A soldering iron slides up and down on a small rail, and a spring presses it down on the work. This part keeps the spring straight and limits the iron's travel. A year's need is 600.

Heights are from the top face of the moving iron clamp, with the iron at its lowest.
- The clamp has an M3 thread, 7.5 mm deep.
- A fixed lug above it spans 37 to 46 mm, with a 3.4 mm hole on the same axis.
- The spring stands between clamp and lug. Its bore is 4.8 mm.
- The iron must stop after rising 5 mm, and must not drop lower than its rest position.
- If the head is driven down too far, up to 175 N passes from clamp to lug.
- The rail guides the iron; this part must not.

Both ends of the travel can be set by one stepped pin. It is 4.4 mm thick up to 32 mm, then 3 mm. The step meets the lug after 5 mm of rise. Above the lug the pin is threaded for an M3 lock nut, which rests on the lug and carries the iron at its lowest point. The pin ends at 51 mm, 1 mm above a 4 mm nut.

The thick part runs inside the spring with 0.2 mm on each side and keeps it from bowing. The 3 mm part has the same play in the lug's hole, so the rail alone guides.

In an overrun the step bears on a ring of 6.1 mm² around the hole: 175 / 6.1 = 29 N/mm². At the foot, a 2.3 mm undercut behind the 6 mm stud lets the shoulder sit flat on the clamp. Stainless 303 turns and threads cleanly.

The part in build123d (millimetres):

```python
"""Guide pin. Carries the float spring; its shoulder and its nut end the iron's travel."""

from build123d import *

LEAD_IN = 0.3
BRACKET_ZS = (-90, -20)
LUG_T = 9
FLOAT = 5
IRON_AT = (-8, -41, -66)
FLOAT_SPRING_L = BRACKET_ZS[1] - LUG_T - IRON_AT[2]


def outline(*corners, mode=Mode.ADD):
    twice_area = sum(a[0] * b[1] - a[1] * b[0] for a, b in zip(corners, corners[1:] + corners[:1]))
    Polygon(*(corners if twice_area > 0 else corners[::-1]), align=None, mode=mode)


def corners_at(sketch, *points):
    return [sketch.vertices().sort_by_distance((*p, 0))[0] for p in points]


def stepped(start, *steps, bore=0, edge=LEAD_IN):
    """The half section of a round piece along z: each step is a diameter and the z at which it ends."""
    points, z = [(bore / 2, start)], start
    for d, end in steps:
        points += [(d / 2, z), (d / 2, end)]
        z = end
    with BuildSketch(Plane.XZ) as section:
        outline(*points, (bore / 2, z))
        if edge:
            chamfer(corners_at(section, points[1], points[-1]), edge)
    return section.sketch


GUIDE_STUD, GUIDE_TOP = 6, FLOAT_SPRING_L + LUG_T + 5

with BuildPart() as pin:
    revolve(stepped(-GUIDE_STUD, (3, -1.3), (2.3, 0), (4.4, FLOAT_SPRING_L - FLOAT), (3, GUIDE_TOP)), Axis.Z)

result = pin.part
```
